Beside the tall part of a server heat sink runs a strip that must stay low, so that cool air can pass over it to a second processor. Two identical cooling blocks use that strip, one on each side of a fastening.

Requirements for one block, with z = 0 at the base it is soldered to:

- height 24 mm at most
- 34.5 mm of room along the air, between a screwdriver's path and a plastic clip
- 20.8 mm of room across the air, from the base's front edge to the flat face of a taller stack, against which its last channel should close
- heat comes up through the foot, from the base and a flat heat pipe soldered beneath
- air at 35 °C and 3 m/s, from fans shared with the rest of the server
- the front face of one of the two carries a 25 × 13 mm label
- the block is plated and handled loose before soldering
- 200,000 a year

At 200,000 blocks a year, folding strip in a progressive die is the economical way to get thin fins. Ten fins of 0.3 mm aluminium 1050 at a 2 mm pitch make a block 20 mm deep and 33 mm long. Nickel plating lets the feet take solder.

The fins are 20.5 mm high, under the 24 mm limit. At that height a fin heated only from its foot still works well: with 60 W/m²K in the 1.7 mm channels it is about 80% effective, so nothing needs to feed its top.

Folded flanges at the foot and top set the pitch and close the channels. The last fin keeps its flanges, which meet the taller stack and close the final channel too. Two rows of hooked tongues at the top and two at the foot hold the block together before soldering. The first fin has no lock openings, so the label gets a plain face.

CAD program (FreeCAD, mm):

```python
"""Low fins. Here the foot stands on y = 0 and height runs along y; z runs from the first fin's face to the taller stack."""

import math

import FreeCAD as App
import Part
from FreeCAD import Vector

STRIP, PITCH, FIN_R, FOLD_R = 0.3, 2, 2.5, 0.2
LOW_H = 20.5
LOW_FINS = 10
BLOCK_L = 33
FOOT_END = 0.5  # the foot flange stops short of a fin's end
LOCK_X, LOCK_W, LOCK_SLIT = 8.5, 3.4, 0.3
TONGUE_L, TONGUE_NECK, TONGUE_HEAD, LOCK_PLAY = 1.5, 1.2, 2, 0.05
HOOK_L, CHEEK_L = 0.3, 0.9  # where a tongue's head is widest, from and to
LOW_LOCK = (1.2, 0.4)

BLOCK_ROWS = (-LOCK_X, LOCK_X)


def low_box(width, height, depth, x=0, y=0):
    """A box centred on x, standing on y and running up from z = 0."""
    return Part.makeBox(width, height, depth, Vector(x - width / 2, y, 0))


def tongue(tip, x, y, z):
    """It runs on from a flange, through the next fin, and hooks behind that fin's web on both sides."""
    right = [(TONGUE_NECK / 2, 0), (TONGUE_HEAD / 2, HOOK_L), (TONGUE_HEAD / 2, CHEEK_L), (tip / 2, TONGUE_L)]
    left = [(-px, py) for px, py in reversed(right)]
    points = [Vector(x + px, y, z + py) for px, py in right + left]
    return Part.Face(Part.makePolygon(points + points[:1]))


def fin_stack(length, height, rows, lock, count):
    """Fins zipped along z: flanges set the pitch, and the tongues at top and foot lie in the next fin's openings."""
    tip, sunk = lock
    top_l = length - 2 * FIN_R

    # web and top flange
    one = low_box(length, height, STRIP)
    corners = [
        e for e in one.Edges
        if abs(e.tangentAt(e.FirstParameter).z) > 0.5 and e.CenterOfMass.y > height / 2
    ]
    one = one.makeFillet(FIN_R, corners)
    one = one.fuse(low_box(top_l, STRIP, PITCH, 0, height - STRIP))

    # sunk flanges at the locks, and the foot flange
    for x in rows:
        one = one.cut(low_box(LOCK_W, sunk, PITCH, x, height - sunk))
        one = one.fuse(low_box(LOCK_W - 2 * LOCK_SLIT, STRIP, PITCH, x, height - sunk - STRIP))
    one = one.fuse(low_box(length - 2 * FOOT_END, STRIP, PITCH))

    fins = [one.translated(Vector(0, 0, i * PITCH)) for i in range(1, count)]
    stack = one.multiFuse(fins).removeSplitter()

    # a rounded fold between web and top flange
    bend = FOLD_R * math.sqrt(0.5)
    start = Vector(-top_l / 2, height - FOLD_R, 0)
    corner = Vector(-top_l / 2, height, 0)
    end = Vector(-top_l / 2, height, FOLD_R)
    middle = Vector(-top_l / 2, height - FOLD_R + bend, FOLD_R - bend)
    outline = Part.Wire([
        Part.LineSegment(start, corner).toShape(),
        Part.LineSegment(corner, end).toShape(),
        Part.Arc(end, middle, start).toShape(),
    ])
    fold = Part.Face(outline).extrude(Vector(top_l, 0, 0))
    voids = [fold.translated(Vector(0, 0, i * PITCH)) for i in range(count)]

    # the play around each tongue, in all fins but the first
    down = Vector(0, -STRIP, 0)
    locks = [(x, y) for y in (height - sunk, STRIP) for x in rows]
    for x, y in locks:
        flat = tongue(tip, x, y, 0)
        opening = flat.makeOffset2D(LOCK_PLAY, 2).extrude(down)
        # an opening starts at its fin's face and leaves the flange before it whole
        opening = opening.common(low_box(LOCK_W, 2 * height, PITCH, x, -height / 2))
        gap = opening.cut(flat.extrude(down))
        voids += [gap.translated(Vector(0, 0, i * PITCH)) for i in range(1, count)]

    return stack.cut(voids)


result = fin_stack(BLOCK_L, LOW_H, BLOCK_ROWS, LOW_LOCK, LOW_FINS)
Part.show(result)
```
